- Traps air at the end of an air cylinder's stroke, then lets supply air through freely for the return.
- Datum: the groove's seat, facing the barrel. The groove is 36.5 mm across and 4.5 high. Above it is a retaining mouth, 32.5 across and 2 long.
- Behind the seat lies a 29 mm pocket, its edge broken 0.2.
- A 27 mm spigot comes through from the barrel at up to 800 mm/s. Its nose tapers from 25 mm over 7 mm.
- Trapped air pushes toward the pocket: short pulses estimated at 15 bar, 23 at worst.
- 5 to 60 °C, lightly greased; 40,000 a year.

One ring has to seal one way and leak the other, so it floats. It is 35.5 mm across with a 4 mm rim, which leaves 0.5 mm of play all round and in height. Trapped air seats the heel; supply air lifts it and flows round the rim. Six notches, 6 mm wide and 1.2 deep, keep that way open when the rim meets the groove's upper face.

The lip stands up inside the mouth and narrows to 26 mm, so it presses 0.5 mm a side on the spigot. The tapered nose opens it gently.

The danger is the 1 mm gap between spigot and pocket, into which pressure drives the heel. The heel is therefore 2 mm thick, in nitrile of 90 Shore A. Its behaviour at 23 bar is to be tested.

It is pressed in a two-part mould, with the flash at heel and crown, off the lip.

CAD program (FreeCAD, mm):

```python
"""Cushion seal. z = 0 is the heel, which the trapped air presses on its seat; the lip points into the barrel."""

import FreeCAD as App
import Part
from FreeCAD import Vector

BREAK = 0.3
MOUTH_D = 32.5
MOUTH_L = 2  # the lip that keeps the cushion seal in
CUSHION_GROOVE_D, CUSHION_GROOVE_W = 36.5, 4.5
CUSHION_FLOAT, CUSHION_HEEL, CUSHION_RIM, CUSHION_LIP = 0.5, 2, 1.2, 1.6
CUSHION_PRESS, CUSHION_CROWN = 0.5, 0.4  # how far the lip's edge stands into the spigot, and under the seal's top
CUSHION_NOTCHES, CUSHION_NOTCH_W, CUSHION_NOTCH_H = 6, 6, 1.2
SPEAR_D = 27


def half_section(points):
    """The outline (diameter, z) of a round piece or bore, on one side of the z axis."""
    outline = [Vector(d / 2, 0, z) for d, z in points]
    return Part.Face(Part.makePolygon(outline + outline[:1]))


outer, rim_h = CUSHION_GROOVE_D - 2 * CUSHION_FLOAT, CUSHION_GROOVE_W - CUSHION_FLOAT
lip, top = SPEAR_D - 2 * CUSHION_PRESS, rim_h + MOUTH_L + BREAK
hollow = outer - 2 * CUSHION_RIM
seal = half_section([
    (SPEAR_D + 2 * BREAK, 0), (outer, 0), (outer, rim_h), (hollow, rim_h), (hollow - BREAK, CUSHION_HEEL),
    (MOUTH_D - 4 * BREAK, CUSHION_HEEL), (SPEAR_D + 2 * CUSHION_LIP, top), (SPEAR_D + BREAK, top), (lip, top - CUSHION_CROWN),
]).revolve(Vector(0, 0, 0), Vector(0, 0, 1), 360)

notch = Part.makeBox(3 * CUSHION_RIM, CUSHION_NOTCH_W, CUSHION_NOTCH_H,
                     Vector(outer / 2 - 1.5 * CUSHION_RIM, -CUSHION_NOTCH_W / 2, rim_h - CUSHION_NOTCH_H))
notches = [notch.rotated(Vector(0, 0, 0), Vector(0, 0, 1), i * 360 / CUSHION_NOTCHES) for i in range(CUSHION_NOTCHES)]
seal = seal.cut(notches).removeSplitter()

result = seal
Part.show(result)
```
